The track bed of a robot comes in sections that are joined on site. This part closes the end of a section and meets an identical part on the next one.

Datum: the track's centre line, level with the tops of the bed beams.

- Two box beams, 150 wide, 200 high, 8 mm wall, end square against your part. Their centres are 310 mm to either side, and they are welded to it all round below the top.
- Rail seats and a walkway lie across the top at datum level, so nothing may stand above it.
- The pit floor is 240 mm below the datum.
- The joint must pass 6.3 kN m of twist about the track together with 5 kN of vertical shear, without slipping. Both faces are painted.
- Fitters work with sockets from between the beams.

Number needed: 1,800 a year.

The joint has to hold by friction, since any slip would put a step in the rails above it.

Eight M16 screws do this, in 17.5 mm holes at 65 and 190 mm either side of the centre, in two rows 140 mm apart. With 100 kN in each screw and a friction of 0.1 on paint, each holds 10 kN. Against twist that is 10 x (4 x 0.202 + 4 x 0.096) = 11.9 kN m; against shear, 80 kN. The outer screws are 45 mm from the beams' inner walls, which leaves room for a socket.

Each head and each nut sits on a hardened washer, 30 mm across and 3 mm thick. Straight on the plates they are too much for S235: a nut's face, 22.5 mm across round a 17.5 mm hole, has 157 mm2, so 100 kN presses with 640 N/mm2 where the steel bears about 490. The nuts would sink in and the screws lose tension. Under a washer the plate has 466 mm2 and bears 215 N/mm2. Two plates, two washers and a nut of 14.8 mm take 60.8 mm, so the screws are 65 mm long.

The plate is 790 x 210 mm, flush with the beams at the top and 10 mm proud at the sides and below, where the weld runs. It ends 30 mm above the pit floor. It is 20 mm thick.

A 16 mm vent behind each beam lets hot air out while the box is welded shut. Laser cutting makes the outline and every hole from S235.

CAD program (FreeCAD, mm):

```python
"""Joint plate. The origin is the middle of the joint face, 105 mm below the datum; X runs across the track, Z toward the beams."""

import FreeCAD as App
import Part
from FreeCAD import Vector

CLEARANCE = {3: 3.4, 4: 4.5, 5: 5.5, 6: 6.6, 8: 9, 10: 11, 12: 13.5, 16: 17.5, 20: 22}


def grid(xs, ys, zs):
    return [Vector(x, y, z) for x in xs for y in ys for z in zs]


def both(half, middle=0):
    return [middle - half, middle + half]


GAUGE = 620
BED_BEAM = (150, 200, 8, 16)
JOINT_PLATE, VENT_D = (GAUGE + BED_BEAM[0] + 20, BED_BEAM[1] + 10, 20), 16  # it shuts both beams at each end of a section
JOINT_BOLTS = grid([-190, -65, 65, 190], both(70), [0])
BOLT_SIZE, GRIP = 16, JOINT_PLATE[2] + 3  # a hardened washer, 3 thick, lies under each head and each nut


def bore(points, d, depth):
    return [Part.makeCylinder(d / 2, depth, p) for p in points]


length, width, thickness = JOINT_PLATE
plate = Part.makeBox(length, width, thickness, Vector(-length / 2, -width / 2, 0))
corners = [e for e in plate.Edges if abs(e.Length - thickness) < 1e-6]
plate = plate.makeFillet(8, corners)

# Clearance holes
holes = bore(JOINT_BOLTS, CLEARANCE[BOLT_SIZE], GRIP)
holes += bore(grid(both(GAUGE / 2), [0], [0]), VENT_D, thickness)
plate = plate.cut(holes)

result = plate
Part.show(result)
```
